- The standing ring of a clutch release bearing; 300,000 a year.
- Datum: the plane of the ball centres; plus is rearward, away from the clutch.
- Balls: 13 of 6 mm on a 49 mm pitch circle. The inner raceway has a 3.18 mm radius, 42.975 mm bottom and 45.8 mm shoulders. Radial play wanted: 0.05 mm. The balls are filled in with the inner ring pushed aside.
- Thrust: 3 kN, entering the rear face at +10 mm through a sheet cover, mostly at two opposite points 27 mm from the axis.
- The cover, 58.46 mm inside, encloses and lightly grips the ring, with a 0.8 mm inside radius behind and 0.6 mm in front. Cover and ring together must fit within 66 mm.
- Seals, one each side: inner faces at ±4.7 mm, rim 1.2 mm thick and 55.1 mm free diameter, on a stiff 53.2 mm washer.
- A 52 mm disc spring reaches 1.1 mm into the rear end, and the ring shifts up to 1.15 mm past it, the spring's own play included.

Rolling contact at 3 kN calls for 100Cr6, forged, turned, hardened, ground and honed.

The raceway has a 3.18 mm radius and a 55.025 mm bottom, which gives 55.025 − 42.975 − 12 = 0.05 mm play. Its shoulders are 52.2 mm, so 52.2 − 45.8 = 6.4 mm opens for filling the balls, and their edge lies at 56°, which leaves the contact room to climb under load.

Outside, 58.5 mm leaves 1.74 mm of wall behind the raceway. That is thin, and loads at two points will pull the ring slightly oval, which needs testing.

The rear end is opened to 55.2 mm. The spring clears it by 0.45 mm at full shift, and the seat left, 55.2 to 56.9 mm, lies close to the load points.

Each seal slides in through a cone, passes a 54.2 mm land 0.3 mm long and snaps into a 54.7 mm groove. Its washer lands on the shoulder. Chamfers of 0.8 and 0.6 mm clear the cover's radii.

The model, in CadQuery:

```python
"""Outer ring, rear end up. The origin is on the axis, 10 mm in front of the plane of the ball centres."""

import math

import cadquery as cq

BALL_D = 6
PITCH_D = 49
BALL_Z = 10
RACE_R, RACE_DEPTH = 0.53 * BALL_D, 1.4  # the balls bear inside the shoulders at full thrust, also at the two load points
RADIAL_PLAY = 0.05  # the cover's grip and heat take up 0.02 of it
OUTER_D, OUTER_FRONT, OUTER_REAR = 58.5, 3, 20
OUTER_BORE = PITCH_D + BALL_D - 2 * RACE_DEPTH
RACE_OFFSET = RACE_R - BALL_D / 2 - RADIAL_PLAY / 4  # from the pitch circle to a raceway's centre
SEAL_T, SEAL_OFFSET = 1.2, 4.7  # offset: from the balls' plane to a seal's inner face
SEAL_GROOVE_D, SEAL_MOUTH_D, SEAL_ENTRY_D = 54.7, 54.2, 55.2  # the entry clears the seal's rim
MOUTH_LAND, MOUTH_LEAD = 0.3, 0.8
COVER_CORNER = 0.8
COVER_T = 0.6

seal_end = SEAL_OFFSET + SEAL_T
land_end = seal_end + MOUTH_LAND
race_x = PITCH_D / 2 - RACE_OFFSET
race_half_width = math.sqrt(RACE_R**2 - (OUTER_BORE / 2 - race_x) ** 2)  # at the shoulders

ring = (
    cq.Workplane("XZ")
    .moveTo(SEAL_ENTRY_D / 2, OUTER_FRONT)
    .lineTo(OUTER_D / 2 - COVER_T, OUTER_FRONT)
    .lineTo(OUTER_D / 2, OUTER_FRONT + COVER_T)  # both chamfers clear the cover's radii
    .lineTo(OUTER_D / 2, OUTER_REAR - COVER_CORNER)
    .lineTo(OUTER_D / 2 - COVER_CORNER, OUTER_REAR)
    .lineTo(SEAL_ENTRY_D / 2, OUTER_REAR)
    .lineTo(SEAL_ENTRY_D / 2, BALL_Z + land_end + MOUTH_LEAD)
    .lineTo(SEAL_MOUTH_D / 2, BALL_Z + land_end)  # cones lead the seals in
    # rear seal groove
    .lineTo(SEAL_MOUTH_D / 2, BALL_Z + seal_end)
    .lineTo(SEAL_GROOVE_D / 2, BALL_Z + seal_end)
    .lineTo(SEAL_GROOVE_D / 2, BALL_Z + SEAL_OFFSET)
    # shoulders and raceway
    .lineTo(OUTER_BORE / 2, BALL_Z + SEAL_OFFSET)
    .lineTo(OUTER_BORE / 2, BALL_Z + race_half_width)
    .threePointArc((race_x + RACE_R, BALL_Z), (OUTER_BORE / 2, BALL_Z - race_half_width))
    .lineTo(OUTER_BORE / 2, BALL_Z - SEAL_OFFSET)
    # front seal groove
    .lineTo(SEAL_GROOVE_D / 2, BALL_Z - SEAL_OFFSET)
    .lineTo(SEAL_GROOVE_D / 2, BALL_Z - seal_end)
    .lineTo(SEAL_MOUTH_D / 2, BALL_Z - seal_end)
    .lineTo(SEAL_MOUTH_D / 2, BALL_Z - land_end)
    .close()
    .revolve(360, (0, 0, 0), (0, 1, 0))
)

result = ring
```
